A floor robot parks on a dock whose sprung contacts press up against its underside. This part is the robot's contact face.

- Flat metal face, 22.5 x 20 mm, with no sharp corners.
- It lies on a plastic seat of 20.7 x 18.2 mm. Depths are measured from that seat.
- Two slots, about 5.2 x 1.3 mm, pass through the floor along the seat's front and rear edges, 9.55 mm before and behind its middle. The floor's inner side is about 3.2 mm deep at the rear slot and 6.2 at the front one.
- A wire inside the robot must reach it.
- Current: 0.7 A at 19 V. Contacts rub it daily, on damp-mopped floors.
- It is fitted by hand from outside, and the contacts push it inward.
- Two per robot: 200,000 a year.

The face must conduct, resist wear and go in without a screw, since a screw head would spoil the flat. I stamp it from 0.4 mm brass strip, which bends well and takes solder, and plate it with nickel against rubbing and damp.

Two legs, 5 mm wide, are bent from the front and rear edges with an inside radius of 0.5 mm. A small relief beside each bend keeps it from tearing into the face. The legs taper at their ends to find the slots. Barbs standing out 0.45 mm on each side then squeeze through and catch behind the floor.

The floor isn't equally deep at both slots, so the barbs sit at different depths, about 3.4 and 6.4 mm below the seat. Both legs then hold the pad down. The dock only pushes it onto its seat, so the barbs carry no working load. The longer leg reaches furthest inside, and the wire is soldered there. The corners are rounded to 2.5 mm.

The part in CadQuery (millimetres):

```python
"""Charging pad. Its seat is at z = 65.6; +z points out of the robot's underside, and the front is -y."""

import cadquery as cq

SIDES = (1, -1)
BELLY = 66
PAD_SIZE = (22.5, 20)
PAD_Z = BELLY
PAD_T = 0.4
PAD_LEG, PAD_BARB_Z = 5, (62.2, 59.2)
PAD_BEND, PAD_RELIEF = 0.5, 0.7


def pad_leg(barb_z):
    """A leg seen from the front: it passes the chassis and catches under it."""
    w, top = PAD_LEG / 2, PAD_Z - PAD_T - PAD_BEND
    half = [(w, top), (w, barb_z), (w + 0.45, barb_z), (w + 0.45, barb_z - 0.5), (w - 0.8, barb_z - 4.5)]
    return half + [(-x, z) for x, z in half[::-1]]


y, z, w = PAD_SIZE[1] / 2 - PAD_BEND - PAD_T, PAD_Z - PAD_T - PAD_BEND, PAD_LEG / 2
pad = (
    cq.Workplane("XY", origin=(0, 0, PAD_Z - PAD_T))
    .rect(*PAD_SIZE)
    .extrude(PAD_T)
    .edges("|Z")
    .fillet(2.5)
)
for s, barb_z in zip(SIDES, PAD_BARB_Z):
    # a relief beside each leg's bend
    relief = cq.Workplane("XY", origin=(0, s * (y + 1), z + 1)).box(2 * (w + PAD_RELIEF), 2, 2)
    bend = (
        cq.Workplane("YZ", origin=(0, s * y, z))
        .circle(PAD_BEND + PAD_T)
        .circle(PAD_BEND)
        .extrude(w, both=True)
        .intersect(relief)
    )
    leg = (
        cq.Workplane("XZ", origin=(0, s * (y + PAD_BEND), 0))
        .polyline(pad_leg(barb_z))
        .close()
        .extrude(-s * PAD_T)
    )
    pad = pad.cut(relief).union(bend).union(leg)

result = pad
```
